The first reduction after a small motor runs at about 5,800 rpm on a fixed steel pin of 1 mm. z runs forward along the pin.

- Motor pinion: module 0.25, 10 teeth, 20°, shift +0.45; 6.625 mm away; teeth from z = 10.2 to 12.2. Reduction 4.3:1.
- Next wheel: module 0.3, 33 teeth, shift -0.45; 6.45 mm away; z = 0.4 to 1.4. A 10-tooth pinion drives it.
- Motor: its can ends at z = 9.5, with a flat 2.62 mm from the pin's axis; its mounting plate reaches z = 10.5.
- Thrust faces: frame at z = 0.2; lid at z = 12.4, sunk by 0.5 between radii 2.2 and 3.8.
- Output stem: its surface is 6.1 mm from the pin's axis.
- Torque at stall: 3.5 N mm.
- Greased, indoors, 100,000 presses; 100,000 pieces a year.

The two meshes lie 9.4 mm apart with a motor in between. The wheel therefore runs ahead of the motor, and a long hub leads back past the can's flat to the pinion. The hub grows from 3.85 to 4 mm toward the wheel for draft, and clears the flat by about 0.6 mm.

A ratio of 4.3 to a 10-tooth pinion gives 43 teeth. At 11.1 mm over the tips, the wheel clears the stem by 0.6. Its shift of -0.45 cancels the pinion's, which keeps the plain centre distance. This gear's own pinion is shifted +0.45 against undercut.

Loads are small: 3.5 / 1.5 = 2.3 N at the pinion. Injection moulded acetal carries that and runs well on steel. The bore has 0.05 mm play.

Three gates feed the wheel evenly. They sit in wells 0.4 deep at radius 3, over the lid's sunken ring, and a raised ring 0.1 high near the bore takes the thrust.

The model, in FreeCAD:

```python
"""First gear. The wheel runs at the front, ahead of the motor; a long hub leads back to its pinion."""

import math
import FreeCAD as App
import Part
from FreeCAD import Vector

FINE_DRAFT = 0.5
STAGES = ((0.25, 10, 43), (0.3, 10, 33), (0.3, 10, 36), (0.4, 10, 27), (0.5, 10, 24))  # 331:1
PRESSURE_ANGLE, SHIFT, PINION_ADDENDUM, WHEEL_ADDENDUM = 20, 0.45, 0.85, 1.1  # the last three in modules
WHEEL_SHIFTS = (-SHIFT, -SHIFT, -SHIFT, -SHIFT, 0)  # one for each stage; the last wheel isn't shifted
ROOT_GAP, THINNING = 0.25, 0.15  # in modules; the backlash comes off the pinions
WHEEL_Z = ((10.8, 12.2), (0.4, 1.4), (1.7, 3.8), (4.1, 7), (7.3, 12.3))  # back and front face of each wheel
PIN_D = 1
GEAR_PLAY = 0.05
THRUST_D, THRUST_H, END_PLAY, GEAR_HUB_D = 3.2, 0.1, 0.1, 3.85
GATES, GATE_R, WELL_D, WELL_H = 3, 3, 1.3, 0.4  # wells in each wheel's web that keep its gate scars below the face
LEAD_IN = 0.3


def polar(radius, degrees):
    angle = math.radians(degrees)
    return Vector(radius * math.cos(angle), radius * math.sin(angle), 0)


def involute(radians):
    return math.tan(radians) - radians


def tooth_angle(module, teeth, shift, radius):
    """Half of what an involute tooth spans at a radius, in degrees."""
    alpha = math.radians(PRESSURE_ANGLE)
    at = math.acos(min(module * teeth / 2 * math.cos(alpha) / radius, 1))
    half = (math.pi / 2 + 2 * shift * math.tan(alpha) - (THINNING if shift > 0 else 0)) / teeth
    return math.degrees(half + involute(alpha) - involute(at))


def tip_radius(module, teeth, shift):
    return module * (teeth / 2 + shift + (PINION_ADDENDUM if shift > 0 else WHEEL_ADDENDUM))


def root_radii(module, teeth, shift):
    """The floor of a tooth gap, and where its arc meets the flanks. A wheel's is a full round, tangent to them; a pinion's stays flatter, to pass the wheel's broad tips."""
    root = module * (teeth / 2 + shift - (WHEEL_ADDENDUM if shift > 0 else PINION_ADDENDUM))
    floor = root - ROOT_GAP * module
    if shift > 0:
        return floor, root
    for _ in range(10):
        lean = math.acos(min(module * teeth / 2 * math.cos(math.radians(PRESSURE_ANGLE)) / root, 1))
        half_gap = math.radians(180 / teeth - tooth_angle(module, teeth, shift, root))
        root = floor * math.cos(lean + half_gap) / (math.cos(lean) - math.sin(half_gap))
    return floor, root


def gear_outline(module, teeth, shift, z):
    """Involute teeth with round roots at height z."""
    (floor, root), tip = root_radii(module, teeth, shift), tip_radius(module, teeth, shift)
    start = max(root, module * teeth / 2 * math.cos(math.radians(PRESSURE_ANGLE)))
    radii = [start + (tip - start) * k / 4 for k in range(5)]
    flank = [(r, tooth_angle(module, teeth, shift, r)) for r in radii]
    foot, land, pitch = flank[0][1], flank[-1][1], 360 / teeth
    curves = []
    for k in range(teeth):
        turn = k * pitch
        rising, falling = Part.BSplineCurve(), Part.BSplineCurve()
        rising.interpolate([polar(r, turn - half) for r, half in flank])
        falling.interpolate([polar(r, turn + half) for r, half in reversed(flank)])
        if start > root:
            curves.append(Part.LineSegment(polar(root, turn - foot), polar(start, turn - foot)))
        curves.append(rising)
        curves.append(Part.Arc(polar(tip, turn - land), polar(tip, turn), polar(tip, turn + land)))
        curves.append(falling)
        if start > root:
            curves.append(Part.LineSegment(polar(start, turn + foot), polar(root, turn + foot)))
        curves.append(Part.Arc(polar(root, turn + foot), polar(floor, turn + pitch / 2), polar(root, turn + pitch - foot)))
    outline = Part.Face(Part.Wire([curve.toShape() for curve in curves]))
    outline.translate(Vector(0, 0, z))
    return outline


def pinion_outline(stage, z):
    module, pinion, _ = STAGES[stage]
    return gear_outline(module, pinion, SHIFT, z)


def wheel_outline(stage):
    module, _, wheel = STAGES[stage]
    return gear_outline(module, wheel, WHEEL_SHIFTS[stage], WHEEL_Z[stage][0])


def bore_for_pin(pin, back, front):
    radius = (pin + GEAR_PLAY) / 2
    lead_in = Part.makeCone(radius + END_PLAY, radius, LEAD_IN, Vector(0, 0, back))
    return lead_in.fuse(Part.makeCylinder(radius, front - back - LEAD_IN, Vector(0, 0, back + LEAD_IN)))


def gate_wells(face, inward):
    """Wells in a wheel's face, outside the ring that takes its thrust; inward is the way along z into the wheel."""
    return [
        Part.makeCylinder(WELL_D / 2, WELL_H, polar(GATE_R, k * 360 / GATES) + Vector(0, 0, face), Vector(0, 0, inward))
        for k in range(GATES)
    ]


back, front = WHEEL_Z[0]
low, high = WHEEL_Z[1][0] - THRUST_H, WHEEL_Z[1][1] + LEAD_IN
wheel = wheel_outline(0).extrude(Vector(0, 0, front - back))
hub_growth = (back - high) * math.tan(math.radians(FINE_DRAFT))
hub = Part.makeCone(GEAR_HUB_D / 2, GEAR_HUB_D / 2 + hub_growth, back - high, Vector(0, 0, high))
pinion = pinion_outline(1, low).extrude(Vector(0, 0, high - low))
thrust = Part.makeCylinder(THRUST_D / 2, THRUST_H, Vector(0, 0, front))
gear = wheel.multiFuse([hub, pinion, thrust]).removeSplitter()
for well in gate_wells(front, -1):
    gear = gear.cut(well)
gear = gear.cut(bore_for_pin(PIN_D, low, front + THRUST_H))

result = gear
Part.show(result)
```
